A vacuum switching bottle stands in a cell of a glass-polyester housing. One M12 bolt comes up through the cell's floor and pulls the bottle down. This part passes the bolt's pull through the floor.

- The floor is 7 mm thick here, with parallel faces.
- A flat aluminium plate lies on top; a spring washer of 29 mm diameter bears from below.
- The bolt is tightened to 40 N·m, and its pull must not rest on the plastic.
- The bolt's axis stays within 0.3 mm of its place.
- The part stays in the floor when the bolt is out.
- Indoor air at 40 °C; the joint above may run 60 K warmer.
- 1,200 a year.

The bolt pulls with about 40 / (0.2 × 0.012) = 17 kN. Plastic would creep under that when warm, so a metal ring as long as the floor is thick, 7 mm, takes it from washer to plate.

The sleeve's section, about 690 mm², sees 25 MPa, which brass bears easily. The spring washer is not pressed flat by 17 kN, so it bears near its rim, and may mark the brass there.

The bore is 12.1 to 12.2 mm, tinned, and is drawn at 12.15. An M12 thread may measure only 11.7 mm over its crests, so in a 12.5 bore the bolt could stray by 0.4 mm, where 0.3 is allowed. This bore holds it within 0.25 mm.

The outside is 32 mm. On 30 mm, a centred 29 mm washer would land wholly on metal. But the washer's 13 mm hole lets it sit another 0.65 mm off the bolt, so its rim can reach 14.5 + 0.25 + 0.65 = 15.4 mm from the sleeve's axis, and would hang up to 0.4 mm over the plastic. The 32 mm keep the rim on metal wherever the washer sits.

I turn it from free-cutting brass bar: drill, knurl, part off. The knurl holds it in the floor, which is moulded round it. Tin covers the brass where it meets aluminium.

The part in FreeCAD (millimetres):

```python
"""Floor sleeve. Knurled outside."""

import FreeCAD as App
import Part
from FreeCAD import Vector

CELL_FLOOR = 10  # the floor and the aluminium plate on it, together
SINK_T = 3  # the plate alone
FLOOR_SLEEVE = (32, 12.15, CELL_FLOOR - SINK_T)  # it centres the bottle's bolt, and takes its force off the moulding; the bore is 12.1 to 12.2, tinned


def make_tube(outside, bore, length):
    """A plain tube that stands on z = 0."""
    tube = Part.makeCylinder(outside / 2, length)
    return tube.cut(Part.makeCylinder(bore / 2, length + 2, Vector(0, 0, -1)))


result = make_tube(*FLOOR_SLEEVE)
Part.show(result)
```
